A delivery robot's controls and charging contacts sit on an upright panel at its back, against faces 160 mm behind the body's axis. It is held by M4 threads at x ±60, 87 mm above the floor, and x ±69, 183 mm up, below a deck at 201 mm, and it must come out through a skirt opening 160 mm wide, open below and with its top edge at 204 mm, past a chassis tongue 44 mm wide whose top is at 92 mm. It carries an emergency stop and a main switch (both 22 mm), a 16 mm charging socket, a 12 mm dock receiver at x 0, 140 mm up, and a contact block at 110 mm with M4 screws at x ±30 and live 7 mm hexagon posts at x ±16; someone may slap the stop with 200 N. We need 300 a year.

A flat plate does all of this: S235, 3 mm thick, laser-cut and powder-coated. At 154 mm wide it passes the skirt's opening with 3 mm each side.

The stop button goes on the centreline at 174 mm, close to the upper screws. Switch and socket stand 43 mm to either side, which leaves 10 mm between the stop's 40 mm mushroom and the switch's 26 mm collar.

For the slap I take 200 N in the middle of the 138 mm between the upper screws: 6.9 N m. On the centreline 73 mm of steel is left beside the holes and the notch, so the mean bending stress is 6,900/(73 × 3²/6) = 63 MPa.

The live posts pass through 14 mm holes, about 3 mm clear of the steel. A notch 50 mm wide, which reaches 93 mm above the floor, straddles the chassis tongue. All fixing holes are plain 4.5 mm, so the threads stay in the frame and the contact block.

The part in build123d (millimetres):

```python
"""Rear panel."""

import math
from build123d import *

CHASSIS_Z = 82
CHASSIS_T = 10
CHASSIS_BACK = 160
CHASSIS_TOP = CHASSIS_Z + CHASSIS_T
PLATE_T = 4
BASE_DECK_Z = 201
BASE_DECK_TOP = BASE_DECK_Z + PLATE_T
TAB_HOLE = 22
CLEAR = {3: 3.4, 4: 4.5, 5: 5.5, 6: 6.6}
TONGUE = (44, 44)
PANEL_W, PANEL_Z0, PANEL_T = 154, 70, 3
PANEL_EDGE_XS, PANEL_TAB_XS = (-60, 60), (-69, 69)
STOP_BUTTON, MAIN_SWITCH, CHARGE_SOCKET, DOCK_EYE = (0, 174, 22), (-43, 170, 22), (43, 170, 16), (0, 140, 12)  # x, z, thread
CONTACT_Z = 110
CONTACT_X = 30
CONTACT_HOLE_X = 14
TERMINAL_WAY_D = 14
HIGH = (Align.CENTER, Align.CENTER, Align.MAX)
FRONT = Plane.XZ  # sketches seen from the front; its normal is -y


def tan(a):
    return math.tan(math.radians(a))


def bore(d, depth, places, tip=False):
    """Holes that run along -z of each place, in the part in hand; tip: they end in the drill's point."""
    with Locations(*places):
        Cylinder(d / 2, depth, align=HIGH, mode=Mode.SUBTRACT)
    if tip:
        with Locations(*[p * Pos(0, 0, -depth) for p in places]):
            Cone(0, d / 2, d / 2 / tan(59), align=HIGH, mode=Mode.SUBTRACT)


SKIRT_SCREW_Z = BASE_DECK_TOP - TAB_HOLE
PANEL_EDGE = [Pos(x, CHASSIS_BACK, CHASSIS_Z + CHASSIS_T / 2) * Rot(-90, 0, 0) for x in PANEL_EDGE_XS]
PANEL_TABS = [Pos(x, CHASSIS_BACK, SKIRT_SCREW_Z) * Rot(-90, 0, 0) for x in PANEL_TAB_XS]
PANEL_Y = CHASSIS_BACK + PANEL_T


def on_panel(x, z, out=0):
    return Pos(x, PANEL_Y + out, z) * Rot(-90, 0, 0)


PANEL_PARTS = (STOP_BUTTON, MAIN_SWITCH, CHARGE_SOCKET, DOCK_EYE)
TERMINAL_XS = (CONTACT_X - CONTACT_HOLE_X, CONTACT_HOLE_X - CONTACT_X)

t = PANEL_T
with BuildPart() as part:
    with BuildSketch(FRONT.offset(-PANEL_Y)):
        with Locations((0, PANEL_Z0)):
            RectangleRounded(PANEL_W, BASE_DECK_Z - PANEL_Z0, 6, align=(Align.CENTER, Align.MIN))
            RectangleRounded(TONGUE[0] + 6, 2 * (CHASSIS_TOP + 1 - PANEL_Z0), 2, mode=Mode.SUBTRACT)
    extrude(amount=t)
    for x, z, d in PANEL_PARTS:
        bore(d + 0.3, t, [on_panel(x, z)])  # 22.3 is the standard hole of IEC 60947-5 buttons
    bore(TERMINAL_WAY_D, t, [on_panel(x, CONTACT_Z) for x in TERMINAL_XS])
    bore(CLEAR[4], t, [on_panel(x, CONTACT_Z) for x in (-CONTACT_X, CONTACT_X)] + [p * Pos(0, 0, t) for p in PANEL_EDGE + PANEL_TABS])

result = part.part
```
